- Servo motor shaft, 2,000 rpm, 3,000 a year. Datum: mounting face, z to the rear.
- Pinion: 1:10 taper, 32 mm at z = -22, 58 long; M20 x 1.5 to z = -102; half-moon key 7 x 25 at -53, 10 high.
- Lip seal, bore 35, z = -10.5 to -3.5.
- Bearings: bore 35, z = 0 to 17, fixed both ways; bore 25, z = 161.5 to 176.5. DIN 471 rings hold both, the rear one against a spacer on the brake hub, bore 25.2, z = 151 to 161.5.
- Rotor core: plates of bore 45 between z = 24 and 80, pushed on from the front; key 14 x 9 x 63.
- Brake hub: bore 25, z = 126 to 151, key 8 x 7 x 20, 32 N m.
- Coupling: tongue 3.99 wide, 24 long and 4.2 high, with a 3.8 mm peg 9.5 long; its disc begins at z = 183.1.
- Loads: 1,600 N across at z = -53, 800 N rearward, 55 N m.

Everything slides on from one end or the other, so the diameters step up to a 50 mm collar at z = 80, which stops the core. C45 is turned on centres, milled for keys and coupling, hardened under the seal, and ground on seats and taper.

Bending peaks at the front ring's groove: 1,600 N x 53 mm on 33 mm is 24 MPa. Beside the half-moon seat a full circle of 21 mm remains, which carries 55 N m at 30 MPa.

The core's seat is 0.08 mm over 45 mm, so the plates still grip when warm, and a 5 mm cone leads them on. A shoulder of 42 mm backs the front bearing.

The rear end has a slot 4 mm wide and 4.5 deep, with a widened mouth that guides the tongue in. The 5 mm centre hole there, 13 mm deep, also takes the coupling's peg.

The model, in CadQuery:

```python
"""Shaft."""

import math
import cadquery as cq

SEAT_FIT = 0.01
SHRINK_FIT = 0.08  # the rotor's stainless plates on the shaft, which still grip at 100 C
LEAD_IN = 0.5
DRILL_POINT = 140
FRONT_L = 32
STACK_L = 40
REAR_AT = FRONT_L + STACK_L
FRONT_BEARING = (35, 72, 17, 47)  # 6207: bore, outside, width, inner ring
SHAFT_OUT = 102
THREAD_D = 20
THREAD_L = 22
TAPER_D, TAPER_L, TAPER = 32, 58, 1 / 10  # 1:10 taper shaft end
TAPER_END = THREAD_L - SHAFT_OUT
TAPER_TOP = TAPER_END + TAPER_L
TAPER_SMALL_D = TAPER_D - TAPER * TAPER_L
TRACK_FROM, TRACK_LEAD = -14, 3
MOON_D = 25
MOON_W = 7
MOON_AT = -53
MOON_SEAT_FLOOR = 6.5
FRONT_CENTRE = (7, 3, 9)  # centre hole: cone, drill, depth
REAR_CENTRE = (10.6, 5, 13)  # it also takes the peg of the coupling's slider
FRONT_CLIP = dict(groove=33, t=1.5, lug=5.6, b=3.9, hole=2.5, wide=5, gap=5)  # DIN 471 35 x 1.5
REAR_CLIP = dict(groove=23.9, t=1.2, lug=4.4, b=3, hole=2, wide=4, gap=4.2)  # DIN 471 25 x 1.2
CLIP_PLAY = 0.1
SHOULDER_D, CORE_SEAT_D, CORE_LEAD, COLLAR_D, COLLAR_L, NECK_D = 42, 45, 5, 50, 5, 40
BRAKE_KEY = dict(w=8, h=7, l=20, depth=4, hub=3.3)  # DIN 6885, with the depths of its keyways in shaft and hub
CORE_KEY = dict(w=14, h=9, l=63, depth=5.5, hub=3.8)  # DIN 6885
SHAFT_END = 182.5
POLE_T, POLE_SHEETS = 2, 10  # the rotor core's steel sheets: their thickness, and how many lie in each half of its length
DISC_T = 4
END_PLATE_T = 6
PACK_L = POLE_SHEETS * POLE_T
CORE_L = 2 * PACK_L + DISC_T
CORE_AT = FRONT_L + (STACK_L - CORE_L) / 2
COLLAR_AT = CORE_AT + CORE_L + END_PLATE_T
CORE_KEY_AT = CORE_AT - END_PLATE_T + CORE_KEY["l"] / 2
REAR_BEARING = (25, 52, 15, 33.6)  # 6205
BRAKE_SEAT = 88
BRAKE_FLANGE = 9
BRAKE_HUB_L = 25
BRAKE_AT = REAR_AT + BRAKE_SEAT
BRAKE_HUB_AT = BRAKE_AT - BRAKE_FLANGE - BRAKE_HUB_L
BRAKE_KEY_AT = BRAKE_HUB_AT + BRAKE_HUB_L / 2
REAR_FLOAT = 1.5  # the rear bearing's outer ring stands clear of the brake, so that the wave washer preloads the balls
REAR_BEARING_AT = BRAKE_AT + REAR_FLOAT
REAR_CLIP_AT = REAR_BEARING_AT + REAR_BEARING[2]
DRIVE_SLOT_W, DRIVE_SLOT_DEPTH, DRIVE_LEAD, MOUTH_D = 4, 4.5, 0.7, 6  # tongues and slots have a lead-in; an end mill of 6 cuts the motor shaft's
MOUTH_AT = SHAFT_END + math.sqrt((MOUTH_D / 2) ** 2 - (DRIVE_SLOT_W / 2 + DRIVE_LEAD) ** 2)


def tan(degrees):
    return math.tan(math.radians(degrees))


def turned(profile):
    """A solid of revolution about z, through corners (radius, z)."""
    return cq.Workplane("XZ").polyline(profile).close().revolve(360, (0, 0, 0), (0, 1, 0))


def point_length(diameter):
    return diameter / 2 / tan(DRILL_POINT / 2)


def shaft_profile():
    """The outline (radius, station) from the threaded end to the coupling end, without grooves."""
    front, core, rear = (FRONT_BEARING[0] + SEAT_FIT) / 2, (CORE_SEAT_D + SHRINK_FIT) / 2, (REAR_BEARING[0] + SEAT_FIT) / 2
    core_from, collar_end, c = CORE_AT - END_PLATE_T - 1, COLLAR_AT + COLLAR_L, LEAD_IN
    return [(THREAD_D / 2 - 1.2, -SHAFT_OUT), (THREAD_D / 2, 1.2 - SHAFT_OUT), (THREAD_D / 2, TAPER_END), (TAPER_SMALL_D / 2, TAPER_END),
            (TAPER_D / 2, TAPER_TOP), (TAPER_D / 2, TRACK_FROM - TRACK_LEAD), (front, TRACK_FROM), (front, FRONT_BEARING[2]),
            (SHOULDER_D / 2, FRONT_BEARING[2]), (SHOULDER_D / 2, core_from - CORE_LEAD), (core, core_from), (core, COLLAR_AT),
            (COLLAR_D / 2, COLLAR_AT), (COLLAR_D / 2, collar_end), (NECK_D / 2, collar_end + (COLLAR_D - NECK_D) / 2),
            (NECK_D / 2, BRAKE_HUB_AT - c), (NECK_D / 2 - c, BRAKE_HUB_AT), (rear, BRAKE_HUB_AT), (rear, SHAFT_END - 1), (rear - c, SHAFT_END)]


KEYS = [(CORE_KEY, CORE_KEY_AT, CORE_SEAT_D), (BRAKE_KEY, BRAKE_KEY_AT, REAR_BEARING[0])]
CLIP_GROOVES = [(FRONT_CLIP["groove"], -FRONT_CLIP["t"] - CLIP_PLAY, 0), (REAR_CLIP["groove"], REAR_CLIP_AT, REAR_CLIP_AT + REAR_CLIP["t"] + CLIP_PLAY)]


def centre_hole(mouth, drill, depth):
    cone = (mouth - drill) / 2 / tan(30)
    return turned([(0, 0), (mouth / 2, 0), (drill / 2, cone), (drill / 2, depth), (0, depth + point_length(drill))])


shaft = turned([(0, -SHAFT_OUT), *shaft_profile(), (0, SHAFT_END)])
for groove, start, end in CLIP_GROOVES:
    shaft = shaft.cut(turned([(groove / 2, start), (groove / 2 + 3, start), (groove / 2 + 3, end), (groove / 2, end)]))
shaft = shaft.cut(centre_hole(*FRONT_CENTRE).translate((0, 0, -SHAFT_OUT)))
shaft = shaft.cut(centre_hole(*REAR_CENTRE).rotate((0, 0, 0), (1, 0, 0), 180).translate((0, 0, SHAFT_END)))

# seat of the half-moon key, underneath
shaft = shaft.cut(
    cq.Workplane("YZ", origin=(0, -MOON_SEAT_FLOOR - MOON_D / 2, MOON_AT))
    .circle(MOON_D / 2)
    .extrude(MOON_W / 2, both=True)
)

# keyways of the core and the brake hub, and slot of the coupling
for key, station, seat in KEYS:
    shaft = shaft.cut(
        cq.Workplane("XZ", origin=(0, seat / 2 - key["depth"], station))
        .slot2D(key["l"], key["w"], 90)
        .extrude(-key["h"])
    )
shaft = shaft.cut(
    cq.Workplane("XY", origin=(0, 0, SHAFT_END - DRIVE_SLOT_DEPTH))
    .box(DRIVE_SLOT_W, COLLAR_D, DRIVE_SLOT_DEPTH, centered=(True, True, False))
)
shaft = shaft.cut(
    cq.Workplane("XZ", origin=(0, 0, MOUTH_AT))
    .circle(MOUTH_D / 2)
    .extrude(COLLAR_D / 2, both=True)
)

result = shaft
```
